A fine tuner is held to a violin tailpiece by a hollow post, which also guides its adjusting screw.

Heights are from the top face of the tuner's steel bracket:
- Bracket: 0.6 mm thick, with a 2.9 mm hole and a flat 3.4 mm wide beneath. The post is fixed here for good.
- A lever comes to rest against the post's lower end, 1.1 mm below the datum.
- The post passes through a 4.5 mm hole in 4.6 mm of wood.
- A nut, M3.5 x 0.35, clamps the wood. Its thread reaches from 3.6 to 7.6 mm, where its top face stops the screw's head. The post must stay below that face.
- The screw is M2 x 0.4, without thread for 1.2 mm under its head.
- The screw pushes the post upward with up to 38 N.

Yearly need: 80,000.

The permanent joint to a thin bracket settles the material. Ductile C260 brass can be staked without cracking, and it can still be turned and threaded from rod.

A 2.85 mm spigot passes through the bracket and is spread below it to a rim 3.4 mm across and 0.5 mm thick, which is also the lever's stop. Above the bracket a 4.3 mm shoulder, 1.9 mm high, locates the post in the wood.

The outer thread begins 3.0 mm up, after its run-out. That is below the nut's lowest thread at 3.6 mm, so the nut clamps the wood before it runs out of thread. The post ends at 7.4 mm, 0.2 mm under the nut's face.

Inside, the M2 thread runs from 0.4 to 5.9 mm. Below it the bore is a plain 2.15 mm, so staking can't close the thread. The mouth is plain for 1.5 mm, to swallow the screw's unthreaded neck with 0.5 mm to spare. It is counterbored in a second chucking.

The part in CadQuery (millimetres):

```python
"""Post."""

import cadquery as cq

SHEET = 0.6
POST_D, POST_SHOULDER, POST_H = 4.3, 1.9, 7.4
POST_THREAD = 3.5
POST_BORE_D, POST_TAPPED = 2.15, 0.4  # plain below this height, so that staking spares the thread
POST_MOUTH = 1.5  # plain so deep at the top too: it takes the thumbscrew's run-out, so that the head reaches the nut
SPIGOT_D = 2.85
STAKE_D = 3.4
STAKE_H = 0.5
SCREW_D = 2
BREAK = 0.2

post = (
    cq.Workplane("XY", origin=(0, 0, -SHEET - STAKE_H))
    .circle(STAKE_D / 2).extrude(STAKE_H)
    .faces(">Z").workplane().circle(SPIGOT_D / 2).extrude(SHEET)
    .faces(">Z").workplane().circle(POST_D / 2).extrude(POST_SHOULDER)
    .faces(">Z").workplane().circle(POST_THREAD / 2).extrude(POST_H - POST_SHOULDER)
    .faces(">Z").edges().chamfer(BREAK)
    .faces(">Z").workplane().hole(SCREW_D)
    .faces("<Z").workplane().hole(POST_BORE_D, SHEET + STAKE_H + POST_TAPPED)
    .faces(">Z").workplane().hole(POST_BORE_D, POST_MOUTH)
)

result = post
```
